Mechanics reach the plugs inside a robot's forearm through an opening in its side. Please design the lid.

The opening has round ends: 99 mm long and 30 wide. From its centre, M3 threads lie at 34.5 mm to each end and 19 mm to each side, four in all. The wall is flat and only 3.5 mm thick, so that is all the thread there is. When the robot is packed, its claw folds back past this side, 7 mm off the wall; lid and screw heads must stay below that.

Nothing loads the lid but hands and knocks. It has to keep out rain and dust, and will be taken off and put back many times. Build quantity is 40 a year.

With only 7 mm of room and no real load, a flat sheet is enough. I use 2 mm 5052-H32. With low M3 button heads of 1.65 mm it stands 3.65 mm off the wall, so the claw passes with over 3 mm to spare.

The outline follows the opening and overlaps it by 8 mm all round, which makes it 115 by 46 mm. The overlap gives sealant a continuous band to sit on. It also leaves 4 mm from each screw's centre to the edge, so the heads lie wholly on the sheet.

The four holes are 3.4 mm, enough play to find the threads by hand.

A laser cuts outline and holes in one go, and no bend is needed. The sheet is tumbled, because fingers handle its edges, and then anodised against the weather.

The model, in build123d:

```python
"""Forearm cover. The plugs between upper arm and forearm lie behind it.

The origin is on the elbow's axis, and x runs along the forearm: the opening's centre is at x = 315.5, y = 25.
"""

import math
from build123d import *

PZ = (0, 0, 1)
ON_BASE = (Align.CENTER, Align.CENTER, Align.MIN)
SIDES = (1, -1)


def polar(radius, angle, centre=(0, 0)):
    return centre[0] + radius * math.cos(math.radians(angle)), centre[1] + radius * math.sin(math.radians(angle))


CLEAR = {3: 3.4, 4: 4.5, 5: 5.5, 6: 6.6, 8: 9, 16: 17}
COVER_T = 2
ACCESS_ENDS, ACCESS_R, ACCESS_LAP = [(281, 25), (350, 25)], 15, 8
ACCESS_BOLTS = [(x, y + s * (ACCESS_R + ACCESS_LAP / 2)) for x, y in ACCESS_ENDS for s in SIDES]


def level(points, z):
    return [(p[0], p[1], z) for p in points]


def teardrop(a, radius_a, b, radius_b):
    """Two circles and the tangents between them."""
    along = math.degrees(math.atan2(b[1] - a[1], b[0] - a[0]))
    flare = math.degrees(math.acos((radius_a - radius_b) / math.dist(a, b)))
    a1, a2, b1, b2 = [polar(r, along + s * flare, c) for c, r in ((a, radius_a), (b, radius_b)) for s in SIDES]
    with BuildSketch() as shape:
        with BuildLine():
            ThreePointArc(a1, polar(-radius_a, along, a), a2)
            Line(a2, b2)
            ThreePointArc(b2, polar(radius_b, along, b), b1)
            Line(b1, a1)
        make_face()
    return shape.sketch


def pad(shape, start, end, plane=Plane.XY, mode=Mode.ADD):
    """Extrudes a flat shape between two heights over a plane."""
    extrude(plane.offset(min(start, end)) * shape, amount=abs(end - start), dir=plane.z_dir, mode=mode)


def boss(mouths, way, diameter, length, mode=Mode.ADD):
    with Locations(*[Plane(origin=m, z_dir=way).location for m in mouths]):
        Cylinder(diameter / 2, length, align=ON_BASE, mode=mode)


def drill(mouths, way, diameter, depth):
    boss(mouths, way, diameter, depth, Mode.SUBTRACT)


def access_outline(lap=0):
    return teardrop(ACCESS_ENDS[0], ACCESS_R + lap, ACCESS_ENDS[1], ACCESS_R + lap)


with BuildPart() as cover:
    pad(access_outline(ACCESS_LAP), 0, COVER_T)
    drill(level(ACCESS_BOLTS, 0), PZ, CLEAR[3], COVER_T)

result = cover.part
```
